Part: the roof over the tunnel mouth of a catamaran that swallows floating rubbish. It spans from deck to deck and is the floor for about 3 kg of electronics.

Positions are x aft from a plane 10 mm ahead of the hulls' bows, w from the centre line, z from the keel.
- Decks: top at z 662, inner edges at w ±390. M8 threads at w ±430: at x 330 and 425 in the decks; at x 176 and 226 in the bow frame's feet, which lie under the 8 mm decks, below 14 mm holes. The two halves of the boat may stand up to 3 mm out of place.
- Keep clear for rubbish: w ±390, up to z 720.
- Front skin's inner face at x 103, rear wall's front face at x 463; both are 5052 sheet and stay joined to the roof.
- M5 threads for units: x 180, w ±76 and ±264; x 271 and 419, w ±135.
- Four M12 x 1.5 cable glands: x 140, w ±370; x 327, w ±230.

Spray from below; 60 a year.

A flat plate cannot do it: the decks lie at z 662 and the clear mouth reaches z 720. So one sheet is folded into a hat with four bends: feet on the decks, legs just outside w 390, and a top from z 728 to 732. The front skin and the rear wall, welded along the top's two long edges, stiffen the 780 mm span; the legs only carry its ends.

It is 4 mm 5052, laser-cut, folded and welded to its neighbours. It is 360 long and fills the space between front skin and rear wall.

The feet reach out to w 452, so a 23 mm washer at w 430 sits flat, clear of bend and edge. Their holes are 14 mm for M8, which gives the 3 mm of play all round that two misplaced halves need; thick washers must span them.

Glands are tapped straight into the sheet. The eight unit screws get 7 mm holes for M5 rivet nuts, which hold more thread than the sheet.

The top lies 8 mm above the clear mouth, because the rivet nuts are 12 mm long and hang 8 mm below the sheet. They end at z 720; under a top that lay right on the mouth they would reach down to z 712. An M5 x 16 screw through a unit's 4 mm lug ends level with its nut; a longer one would stand in the mouth. The glands hang 4 mm below the sheet, to z 724, and the upper bends, with an inside radius of 6 mm, start at z 722, so the mouth's corners are clear too. The edges of the front skin and rear wall over the mouth stay at z 720; the top is welded to them 8 mm higher up.

The part in build123d (millimetres):

```python
"""Bridge roof."""

from build123d import *

PORT, STARBOARD = -1, 1
SIDES = {"port": PORT, "starboard": STARBOARD}
LOOSE_8 = 14
RIVET_NUT = {4: (6, 9), 5: (7, 12)}  # outside diameter and length as set; for screws in sheet and tube too thin to tap
BEND = 1.5  # inside bend radius, in sheet thicknesses
HULL_TOP = 650
SEAL_SQUEEZED = 4
SKIN = 3
DECK_T = 8
FRAME_T = 4
SKIRT = HULL_TOP + SEAL_SQUEEZED
DECK = SKIRT + DECK_T
BRIDGE_FRONT = 100
BRIDGE_BACK = 467
MOUTH_W = 390
MOUTH_Z = 720
ROOF_BOTTOM = MOUTH_Z + RIVET_NUT[5][1] - FRAME_T  # the rivet nuts hang below the sheet, just down to the clear mouth
FOOT_W, FRAME_BOLT_X, BRIDGE_BOLT_X = 430, (176, 226), (330, 425)
ROOF_GLANDS = [(140, 370), (327, 230)]
COMPUTER = ((180, 170), (170, 110, 55), (5, 2))
RADIO = ((180, -170), (170, 110, 40), (3, 1))
UNIT_LUG = 9
CASE_X = 345
CASE_SIZE = (170, 250, 70)
CASE_FEET = [(x, k * (CASE_SIZE[1] / 2 + 10)) for x in (-74, 74) for k in (-1, 1)]
X, Y, Z = Vector(1, 0, 0), Vector(0, 1, 0), Vector(0, 0, 1)


def outline(points):
    """A face through corners (x, y) or (x, y, radius)."""
    with BuildSketch() as sketch:
        Polygon(*[p[:2] for p in points], align=None)
        for x, y, *radius in points:
            if radius:
                fillet(sketch.vertices().sort_by_distance((x, y, 0))[0], radius[0])
    return sketch.sketch


def bent(line, t):
    """The section of a sheet, t thick, along its middle line; a corner may give its own inside radius."""
    ways = [(Vector(*b[:2]) - Vector(*a[:2])).normalized() for a, b in zip(line, line[1:])]
    faces = {1: [], -1: []}
    for (x, y, *own), a, b in zip(line, [ways[0], *ways], [*ways, ways[-1]]):
        across, turn = Z.cross(a + b) / (1 + a.dot(b)), a.cross(b).Z
        for hand, corners in faces.items():
            radius = [(own[0] if own else BEND * t) + t * (turn * hand < 0)] if abs(turn) > 1e-6 else []
            corners.append((x + hand * across.X * t / 2, y + hand * across.Y * t / 2, *radius))
    return outline(faces[1] + faces[-1][::-1])


def drill(spots, way, d, depth, point=False):
    """Holes from spots into the part that is open; a blind one ends flat, or with point in the drill's point."""
    bit = turned([(0, 0), (d / 2, 0), (d / 2, depth), (0, depth + 0.3 * d * point)])
    with Locations(*[Plane(spot, z_dir=way) for spot in spots]):
        add(bit, mode=Mode.SUBTRACT)


def turned(profile):
    """A body about z through the corners (r, z) or (r, z, radius)."""
    with BuildPart() as body:
        revolve(Plane.XZ * outline(profile), Axis.Z)
    return body.part


def unit_screws(unit, along=X):
    (x, y), size, *_ = unit
    return [(x + k * along.X * (size[0] / 2 + UNIT_LUG), y + k * along.Y * (size[0] / 2 + UNIT_LUG)) for k in (-1, 1)]


ROOF_NUTS = unit_screws(COMPUTER, Y) + unit_screws(RADIO, Y) + [(CASE_X + x, y) for x, y in CASE_FEET]

w, top, foot = MOUTH_W + FRAME_T / 2, ROOF_BOTTOM + FRAME_T / 2, DECK + FRAME_T / 2
half = [(FOOT_W + 22, foot), (w, foot), (w, top)]
with BuildPart() as roof:
    extrude(Plane.YZ.offset(BRIDGE_FRONT + SKIN) * bent(half + [(-y, z) for y, z in half[::-1]], FRAME_T), amount=BRIDGE_BACK - FRAME_T - BRIDGE_FRONT - SKIN)
    drill([(x, side * FOOT_W, DECK) for x in FRAME_BOLT_X + BRIDGE_BOLT_X for side in SIDES.values()], Z, LOOSE_8, FRAME_T)
    drill([(x, side * w, ROOF_BOTTOM) for x, w in ROOF_GLANDS for side in SIDES.values()], Z, 12, FRAME_T)
    drill([(x, y, ROOF_BOTTOM) for x, y in ROOF_NUTS], Z, RIVET_NUT[5][0], FRAME_T)

result = roof.part
```
